The handle of a fuse holder has a small room for an indicator lamp, open at its left side. This part closes the room and lets the red signal out at the front.

Datum: the handle's pivot, y forward, z up; x from the handle's middle.

- Left side of the handle: x −15.45. The room ends at x 6.
- Corners of the opening to be closed (y, z), taken at x 6: 6.1, 10.5; 21.2, 10.5; 21.2, 27.5; 16, 27.5; 16, 32; 10.5, 34.3; 4.1, 35.6; 4.1, 20.6; 6.1, 20.6. Its walls widen outwards by 0.5°. Behind this outline the slots for the lamp's contacts stay open to the left; the case's side wall covers them while the handle is shut.
- Window in the front wall: 7 x 7 mm, centred on x 0, z 19, through y 21.2 to 23.
- Lamp: 4 mm across, 10 long, centred on y 14.1, z 19.
- Goes in from the left by hand and holds without glue or screws.
- Live parts inside, up to 690 V: no opening may remain at the window.
- 150,000 a year.

The part has to be clear, tough enough to snap and flame resistant, so it is moulded in red PC V0. Lid and window pane are one piece, which saves a second part and a second fitting step.

The lid is 1.2 mm thick and follows the opening. A skirt, 6 mm deep from the outer face, guides it in and lengthens the gap at the edge. Both taper by 0.5°, matching the room's walls and the mould's draw.

The pane is 1.6 mm thick at the lid, tapers to 1.2 mm at its end and stands square to the lid, 0.2 mm behind the inside of the front wall. It is 14 mm high behind a 7 mm window, so it covers the edges, and it reaches to x 5.7, just short of the room's end.

A wedge on the pane stands 0.4 mm into the window. The pane bends back as it slides in, then the wedge snaps out and holds the lid. The skirt is left out next to the pane, so that the pane can bend. The wedge needs a slide in the mould.

The part in build123d (millimetres):

```python
"""Lens. A lid with a skirt for the lamp room; its pane lies behind the window and snaps into it."""

from math import copysign
from build123d import *

PITCH = 35
SIDE = PITCH / 2
WALL, RIB = 2.6, 1.6
DRAFT = 0.5
INSIDE = SIDE - 1.8  # inner face of the case's side wall, beside the handle
RAIL_Z = 73.9
NOSE_HEIGHT = 45
NOSE_LOW, NOSE_HIGH = RAIL_Z - NOSE_HEIGHT / 2, RAIL_Z + NOSE_HEIGHT / 2
PIVOT = (41.5, NOSE_LOW + 4.5)
HOOD_R = NOSE_HIGH - PIVOT[1]
DRUM_R = HOOD_R - WALL - 0.4  # radius of the handle's rounded top; here it only bounds the cut in the skirt
CARRIER_SIDE, CARRIER_WALL = INSIDE - 0.25, 1.8
FACE = 23
FRONT_WALL = FACE - CARRIER_WALL
LAMP_ROOM = [(4.1, 10.5), (FRONT_WALL, 10.5), (FRONT_WALL, 27.5), (16, 27.5), (16, 32), (10.5, 34.3), (4.1, 35.6)]
WEB_X = 6
BRIDGE_Y = 6.1
BRIDGE_Z = (11.8, 20.6)
LAMP_AT = (14.1, 19)
LENS_WALL, LENS_SKIRT, PANE_WIDTH, WINDOW, BARB = 1.2, 6, 14, 7, 0.5
LID = [(BRIDGE_Y, LAMP_ROOM[0][1]), *LAMP_ROOM[1:], (LAMP_ROOM[0][0], BRIDGE_Z[1]), (BRIDGE_Y, BRIDGE_Z[1])]


def outline(*points):
    with BuildSketch() as sketch:
        with BuildLine():
            Polyline(*points, close=True)
        make_face()
    return sketch.sketch


def patch(ys, zs):
    return outline((ys[0], zs[0]), (ys[1], zs[0]), (ys[1], zs[1]), (ys[0], zs[1]))


def drafted(profile, start, *ends, angle=DRAFT):
    """A side profile drawn along x from start to each end, narrowing as it goes."""
    plane, prisms = Plane.YZ.offset(start), []
    for end in ends:
        with BuildPart() as prism:
            extrude(plane * profile, end - start, dir=(1, 0, 0))
            draft(prism.faces().sort_by(Axis.X)[1:-1], plane, angle * copysign(1, end - start))
        prisms.append(prism.part)
    return prisms


inside, z, pad = LENS_WALL - CARRIER_SIDE, LAMP_AT[1], WINDOW / 2 - 0.15
with BuildSketch() as skirt:
    add(outline(*LID))
    offset(amount=-LENS_WALL, kind=Kind.INTERSECTION, mode=Mode.SUBTRACT)
    add(patch((FRONT_WALL - 3, FACE), (0, DRUM_R)), mode=Mode.SUBTRACT)
with BuildPart() as lens:
    add(drafted(outline(*LID), -CARRIER_SIDE, inside))
    add(drafted(skirt.sketch, -CARRIER_SIDE, LENS_SKIRT - CARRIER_SIDE))
    add(drafted(patch((FRONT_WALL - RIB, FRONT_WALL), (z - PANE_WIDTH / 2, z + PANE_WIDTH / 2)), -CARRIER_SIDE, WEB_X - 0.3))
    with BuildSketch(Plane.XY.offset(z)):
        add(outline((-pad, FRONT_WALL - BARB), (pad, FRONT_WALL - BARB), (0, FRONT_WALL + BARB), (-pad, FRONT_WALL + BARB)))
    extrude(amount=pad, both=True)

result = lens.part
```
